- The skin round the front half of a carrier's chassis, from the vehicle's middle (x = 0) forward.
- Body plan: 1,650 × 1,030 mm, corner radius 100 mm. Heights are from the floor.
- Inside it: a deck at 195 to 205 mm, a floor plate at 44 to 50 mm, which ends at x = 270, and an end plate across the front.
- Above it: a removable hood, whose lower edge lies at 280 mm ahead of x = 632, at 246 mm from there back to x = 520, and drops to 63 mm behind x = 455. Four hood tabs are welded inside the skirt's top edge, at x = 430 and 592 on both sides.
- Bumper: M5 screws at y = 0, ±120, ±240 and ±360, 66 mm high; its lead at y = −300, in a 10 mm bush.
- A safety scanner 51 mm behind the front face scans at 137 mm and needs 150° of view.
- Knocks and grinding dust; hands touch the edges.
- 50 a year.

One strip of 2 mm S235 goes round the whole half: laser cut flat, about 2.6 m long, then rolled at two corners to the body's 100 mm radius. The chassis behind it takes the loads, so the sheet only has to survive knocks.

Its lower edge runs 40 mm above the floor. The top edge is 245 mm high round the front, then drops to 62 mm along the sides, 1 mm below the hood, with 30 mm radii in the slope. That 1 mm is measured upright: the slope stands at atan(183 / 65) = 70°, so square to it a slope right under the hood's would leave only 1 × cos 70° = 0.3 mm, and two coats of powder and a hood that sits half a millimetre out would close that. So the skirt's slope stands 1 mm forward of the hood's, from x = 456 to 521, which opens the gap there to 1.3 mm. The strip left along the middle is 22 mm high; the floor plate it is welded to backs it as far as x = 270, and ahead of that the chassis leaves it free as far as the hood tab at x = 430. Alone it would be too weak there for knocks: 160 mm of 22 × 2 mm strip, held fast at both ends, yields at 8 × 235 × 14.7 / 160 = 173 N, less than a kick. So on each side a 40 × 4 mm flat, also S235, lies level under the floor plate from x = 200 and runs on to x = 410, welded to the plate and to the strip's inside. It carries 235 × (4 × 40² / 6) / 140 = 1,790 N at its free end.

The scanner's slot is 430 × 36 mm. From 51 mm behind, it opens atan(215 / 51) = 77° to each side, or 153°. Seven 5.5 mm holes pass the bumper screws, and a 10 mm hole takes the lead's bush. The edges are dressed before powder coating.

The part in FreeCAD (millimetres):

```python
"""Front skirt."""

import FreeCAD as App
import Part
from FreeCAD import Vector

CLEAR = {3: 3.4, 4: 4.5, 5: 5.5, 6: 6.6, 8: 9, 10: 11, 12: 13.5}
LENGTH = 1650
WIDTH = 1030
CORNER = 100
SHEET = 2
SKIRT_LOW = 40
FLAT, FLAT_X = (210, 40, 4), 200  # backs the low strip on each side, from under the floor plate to just short of the hood tab
WAIST, WAIST_X, HEM, HEM_X, SEAM_R = 245, 521, 62, 456, 30  # the joint of hood and skirt: high at the ends, low along the middle; the slope stands 1 forward of the hood's
LOW_SLOT, LOW_SCAN_Z = (430, 36), 137  # in the front skirt; a person who lies on the floor is 200 high in ISO 3691-4
BUMPER_Z = 66
BUMPER_SCREW_YS = [120 * k for k in range(-3, 4)]
EDGE_LEAD_Y, LEAD_HOLE = -300, 10
X = Vector(1, 0, 0)


def plan_block(inset, height):
    """The body's plan, inset from its skin, as a block with round corners."""
    length, width = LENGTH - 2 * inset, WIDTH - 2 * inset
    block = Part.makeBox(length, width, height, Vector(-length / 2, -width / 2, 0))
    uprights = [e for e in block.Edges if e.BoundBox.ZLength > height / 2]
    return block.makeFillet(CORNER - inset, uprights)


def plan_band(outer, inner, height):
    """The strip of the body's plan that lies between two insets from its skin."""
    return plan_block(outer, height).cut(plan_block(inner, height))


def below_seam():
    """From the side: the front half of what lies under the joint of hood and skirt, down to the skirt's low edge."""
    outline = [(0, SKIRT_LOW), (LENGTH, SKIRT_LOW), (LENGTH, WAIST), (WAIST_X, WAIST), (HEM_X, HEM), (0, HEM), (0, SKIRT_LOW)]
    profile = Part.Face(Part.makePolygon([Vector(x, -WIDTH, z) for x, z in outline]))
    below = profile.extrude(Vector(0, 2 * WIDTH, 0))
    bends = [e for e in below.Edges if e.BoundBox.YLength > WIDTH and round(e.CenterOfMass.x) in (WAIST_X, HEM_X)]
    return below.makeFillet(SEAM_R, bends)


def end_hole(diameter, y, z):
    return Part.makeCylinder(diameter / 2, 4 * SHEET, Vector(LENGTH / 2 - 2 * SHEET, y, z), X)


def make_skirt():
    skirt = plan_band(0, SHEET, 2 * WAIST).common(below_seam())
    flats = [
        Part.makeBox(*FLAT, Vector(FLAT_X, side * (WIDTH / 2 - SHEET - FLAT[1] / 2) - FLAT[1] / 2, SKIRT_LOW))
        for side in (-1, 1)
    ]
    skirt = skirt.multiFuse(flats).removeSplitter()
    holes = [end_hole(CLEAR[5], y, BUMPER_Z) for y in BUMPER_SCREW_YS]
    holes.append(end_hole(LEAD_HOLE, EDGE_LEAD_Y, BUMPER_Z))
    return skirt.cut(holes)


# the low scanner looks out here
slot = Part.makeBox(
    4 * SHEET, LOW_SLOT[0], LOW_SLOT[1],
    Vector(LENGTH / 2 - 2 * SHEET, -LOW_SLOT[0] / 2, LOW_SCAN_Z - LOW_SLOT[1] / 2),
)

result = make_skirt().cut(slot)
Part.show(result)
```
